- Visible front cover over the ankle drive of a robot's single leg. It carries no load but knocks.
- Datum: the ankle axis, x across, y rearward, z up; in mm.
- Inside: frame plates of radius 66 about the axis, with screw heads out to x ±59, and on the +x side the drive's fixed nose, 100 mm round, out to x 61.
- On both sides an 80 mm round drive flange or a smaller stub passes out along the axis.
- Rear cover: meets this one at y = 8. Two 2.9 mm tapping screws come from it at x ±24, z 88.
- Upper cover: bonded on at z = 116, where the outside is 128 wide and reaches y −54.
- The leg leans 0 to 75 degrees forward in a fixed pocket with side walls at x ±69.5 and a floor 97 down that slopes up from y −42 to y −108, z −39.
- Indoors, with spilled drinks; painted in the client's colour.
- 50 a year.

At 50 a year a mould for one cover does not pay, so the shell is powder-printed in PA12 and painted. The wall is 2.5, enough for a part that only takes knocks.

The lower end is rounded about the ankle at a radius of about 86. It clears the pocket's floor by 11, and at full lean the leg's front passes the slope by about 4. The sides stand at x ±68, which leaves 1.5 to the pocket's walls and, inside, about 3.6 to the drive's nose and nearly 6 to the nearest screw heads. Above the ankle the leg narrows, and a curved lip out to ±68 keeps the gap beside it small. When the leg leans, the lip swings in between the pocket's walls, with 1.5 a side there too. Out to ±69 it would have only 0.5, and cover and pocket are both printed, to about ±0.3 each, and painted, so they could rub. The lip runs on across the joint, so the rear cover's designer is asked to bring that cover's lip in by 1 a side, to ±68 as well.

A hole of 84 in each flank, cut by the joint plane, clears the drive flange by 2 all round.

Two bosses, 9 across, take the tapping screws in 2.3 pilots 12 deep. The screws come from behind, so the front shows no heads. The top edge is left plain for the bond.

CAD program (build123d, mm):

```python
"""Shank lower front shell. Here z is measured from the ground, and the ankle axis lies at z = 274."""

import math
from bisect import bisect
from functools import cache
from itertools import accumulate
from typing import NamedTuple
from build123d import *

ANKLE_Z = 274
KNEE_Z = 688
LEFT = (1, 0, 0)
BACK = (0, 1, 0)
WALL = 2.5
SHANK_ROWS = [(188, 68, -86, 84, 6), (274, 68, -86, 84, 6), (328, 67, -78, 72, 6), (385, 64, -55, 56, 5.5), (435, 61, -43, 49, 5), (490, 61, -44, 49, 5),
              (550, 63, -53, 55, 5), (620, 65, -68, 69, 5.5), (688, 66, -79, 79, 6), (767, 66, -79, 79, 6)]
CLEAR = {2: 2.4, 2.5: 2.9, 3: 3.4, 4: 4.5, 5: 5.5, 6: 6.6, 8: 9}


class Module(NamedTuple):
    d: float  # housing
    pcd: float
    bolt: float
    count: int
    flange_d: float  # output
    flange_h: float
    out_pcd: float
    out_bolt: float
    pilot_d: float
    gear_len: float  # reducer
    nose: tuple  # length and diameter of its pilot, which lies in the plate that it is bolted to
    cup_d: float
    ratio: int
    stator_d: float  # motor
    stator_bore: float
    motor_len: float
    rear_len: float
    bearing: str
    seal: tuple  # bore and width of the lip seal on the rotor shaft
    dowels: tuple  # length of the two pins in the output, and of the two in the rear
    bore: float  # cable way
    brake_d: float
    brake_len: float
    board_d: float
    rated: float  # N m at the output: motor x ratio x 0.75, and no more than the gear bears on average
    peak: float
    watts: int
    grams: tuple  # reducer, motor


MODULES = {
    32: Module(126, 113, 5, 8, 80, 8, 62, 6, 36, 45, (19, 100), 82, 160, 94, 58, 36, 22, "6805", (23, 6), (26, 30), 17, 66, 10, 74, 280, 480, 750, (2800, 1050)),  # motor 3 N m
    25: Module(98, 88, 4, 8, 68, 6, 54, 5, 36, 45, (26, 78), 64, 120, 76, 47, 32, 22, "6805", (23, 6), (22, 30), 17, 66, 10, 74, 140, 215, 500, (1500, 600)),  # 1.6 N m
    20: Module(78, 70, 3, 6, 50, 3, 38, 4, 20, 33, (0, 0), 52, 160, 60, 37, 19, 16, "6803", (14, 3), (14, 22), 9, 44, 8, 48, 52, 100, 200, (780, 200)),  # 0.43 N m
    17: Module(66, 59, 3, 6, 42, 3, 31, 4, 20, 21, (0, 0), 44, 120, 50, 32, 17, 16, "6803", (14, 3), (14, 22), 9, 44, 8, 48, 22, 37, 120, (370, 130)),  # 0.25 N m
}
SHANK_HALF = 33
FORK_X = 70
SHANK_SEAM = 390
SHANK_SPLIT = 8
ANKLE_LIP = (75, 83, 38)


def between(rows, z):
    """The row at height z, on curves through the given rows that never overshoot them."""
    rates = [[(v - u) / (b[0] - a[0]) for u, v in zip(a, b)] for a, b in zip(rows, rows[1:])]
    slopes = [rates[0], *([2 * p * q / (p + q) if p * q > 0 else 0 for p, q in zip(a, b)] for a, b in zip(rates, rates[1:])), rates[-1]]
    k = min(max(bisect([r[0] for r in rows], z) - 1, 0), len(rows) - 2)
    h = rows[k + 1][0] - rows[k][0]
    t = (z - rows[k][0]) / h
    return [(1 + 2 * t) * (1 - t) ** 2 * a + t * (1 - t) ** 2 * h * p + t * t * (3 - 2 * t) * b + t * t * (t - 1) * h * q
            for a, b, p, q in zip(rows[k], rows[k + 1], slopes[k], slopes[k + 1])]


def section(z, half, y0, y1, n, closed, middle=0):
    """A superellipse at height z; in a round end, closed runs from 0 to 1 toward the tip."""
    wide, edges = half * (1 - closed ** n) ** (1 / n), []
    across = [wide * math.cos(k * math.pi / 240) for k in range(241)]
    deep = [(y1 - y0) / 2 * math.sqrt(max(max(1 - abs(x / half) ** n, 0) ** (2 / n) - closed ** 2, 0)) for x in across]
    for way in (1, -1):
        fine = [Vector(middle + x, (y0 + y1) / 2 + way * d * (0 < k < 240), z) for k, (x, d) in enumerate(zip(across, deep))]
        run = [0, *accumulate((b - a).length for a, b in zip(fine, fine[1:]))]
        spots = [(bisect(run, s := run[-1] * k / 12) - 1, s) for k in range(1, 12)]
        points = [fine[0], *(fine[i] + (fine[i + 1] - fine[i]) * ((s - run[i]) / (run[i + 1] - run[i])) for i, s in spots), fine[-1]]
        step = min(run[-1] / 12, 1.5 * deep[120])
        edges.append(Edge.make_spline(points, [Vector(0, way * step, 0), Vector(0, -way * step, 0)], parameters=list(range(13)), scale=False))
    return Wire(edges)


def body(rows, wall=0.0, bottom=0, top=0, at=Plane.XY, count=22):
    """A smooth solid through rows. bottom and top close that end over so many mm, round about X. With wall: the room inside, which runs past an open end."""
    z0, z1 = rows[0][0], rows[-1][0]
    lo = z0 + bottom - 0.99 * (bottom - wall) if bottom else z0 - bool(wall)
    hi = z1 - top + 0.99 * (top - wall) if top else z1 + bool(wall)

    def row(z):
        here, below, above = (between(rows, z + d) for d in (0, -3, 3))
        sizes = [here[i] + way * wall * math.hypot(1, (above[i] - below[i]) / 6) for i, way in ((1, -1), (2, 1), (3, -1))]
        closed = max((z0 + bottom - z) / (bottom - wall) if bottom else 0, (z - z1 + top) / (top - wall) if top else 0, 0)
        return z, *sizes, here[4], closed, *here[5:]

    fine = [row(lo + (hi - lo) * (1 - math.cos(k * math.pi / 160)) / 2) for k in range(161)]
    outline = [(r[0], r[1] * (1 - r[5] ** r[4]) ** (1 / r[4]), (r[3] - r[2]) / 2 * math.sqrt(1 - r[5] ** 2)) for r in fine]
    run = [0, *accumulate(math.dist(a, b) for a, b in zip(outline, outline[1:]))]
    spots = [(bisect(run, s := run[-1] * k / (count - 1)) - 1, s) for k in range(1, count - 1)]
    heights = [lo, *(fine[i][0] + (fine[i + 1][0] - fine[i][0]) * (s - run[i]) / (run[i + 1] - run[i]) for i, s in spots), hi]
    return Solid.make_loft([at * section(*row(z)) for z in heights])


shank_skin = cache(lambda wall=0: body(SHANK_ROWS, wall, 86, 79, count=34))


def outline(corners, plane=Plane.XY):
    """A closed sketch through corners (u, v), (u, v, radius) or (u, v, -chamfer)."""
    with BuildSketch(plane) as sketch:
        Polygon(*[c[:2] for c in corners], align=None)
        for u, v, size in (c for c in corners if len(c) == 3 and c[2]):
            corner = sketch.vertices().sort_by_distance((u, v, 0))[0]
            fillet(corner, size) if size > 0 else chamfer(corner, -size)
    return sketch.sketch


def both_sides(corners):
    """Corners of the right half, followed by their mirror image."""
    return [*corners, *((-c[0], *c[1:]) for c in reversed(corners) if c[0])]


def facing(origin, way, across=None):
    """The plane at origin whose normal is way."""
    return Plane(origin, x_dir=across or ((0, 1, 0) if abs(way[0]) > 0.5 else (1, 0, 0)), z_dir=way)


def block(x0, x1, y0, y1, z0, z1):
    return Solid.make_box(x1 - x0, y1 - y0, z1 - z0, Plane((x0, y0, z0)))


def barrel(centre, way, r, start, end):
    return Solid.make_cylinder(r, end - start, facing(centre, way).offset(start))


class Fixing(NamedTuple):
    """Screws of a cover, all along way: posts bear on the frame, ties draw the front half to the rear one."""
    posts: list
    ties: list = []
    m: float = 3
    way: tuple = BACK


SEAT_T = 2.5  # under the head of a cover screw
SHANK_FIX = Fixing([(x, SHANK_HALF, z) for x in (-47, 47) for z in (372, 560)], [(x, SHANK_SPLIT, z) for x in (-24, 24) for z in (362, 598)])


def bosses(fixing, reach=130):
    """What stays of a cover's room for its posts and ties."""
    r = 4.5 if fixing.m == 3 else 3.8
    return [barrel(p, fixing.way, r, 0, reach) for p in fixing.posts] + [barrel(p, fixing.way, r, -reach, reach) for p in fixing.ties]


def wells(fixing, reach=130):
    well, pilot = (3.1, 1.15) if fixing.m == 3 else (2.5, 0.87)
    holes = [barrel(p, fixing.way, r, start, reach) for p in fixing.posts + fixing.ties for r, start in ((well, SEAT_T), (CLEAR[fixing.m] / 2, 0))]
    return holes + [barrel(p, fixing.way, pilot, -12, 0.5) for p in fixing.ties]


def hollow(room, fixing, *kept):
    """Shells the body being built, and sinks the screws."""
    add(room.cut(*bosses(fixing), *kept), mode=Mode.SUBTRACT)
    add(wells(fixing), mode=Mode.SUBTRACT)


def keep(x=(-400, 400), y=(-400, 400), z=(-900, 1900)):
    add(block(*x, *y, *z), mode=Mode.INTERSECT)


def half_at(split, front):
    return (-400, split) if front else (split, 400)


@cache
def shank_shell():
    inner, outer, angle = ANKLE_LIP
    with BuildPart() as part:
        add(shank_skin())
        # The lip stays 1.5 clear of the pocket's walls, between which it swings
        revolve(outline(both_sides([(FORK_X - 2, inner), (FORK_X - 2, outer - 4), (FORK_X - 9, outer + 2)]), Plane(Pos(0, 0, ANKLE_Z) * Rot(90 - angle, 0, 0))),
                Axis((0, 0, ANKLE_Z), LEFT), 2 * angle)
        hollow(shank_skin(WALL), SHANK_FIX)
        add([barrel((0, 0, z), LEFT, MODULES[32].flange_d / 2 + 2, -80, 80) for z in (ANKLE_Z, KNEE_Z)], mode=Mode.SUBTRACT)
    return part.part


front = True
upper = False

with BuildPart() as part:
    add(shank_shell())
    keep(y=half_at(SHANK_SPLIT, front), z=(SHANK_SEAM, 900) if upper else (0, SHANK_SEAM))

result = part.part
```
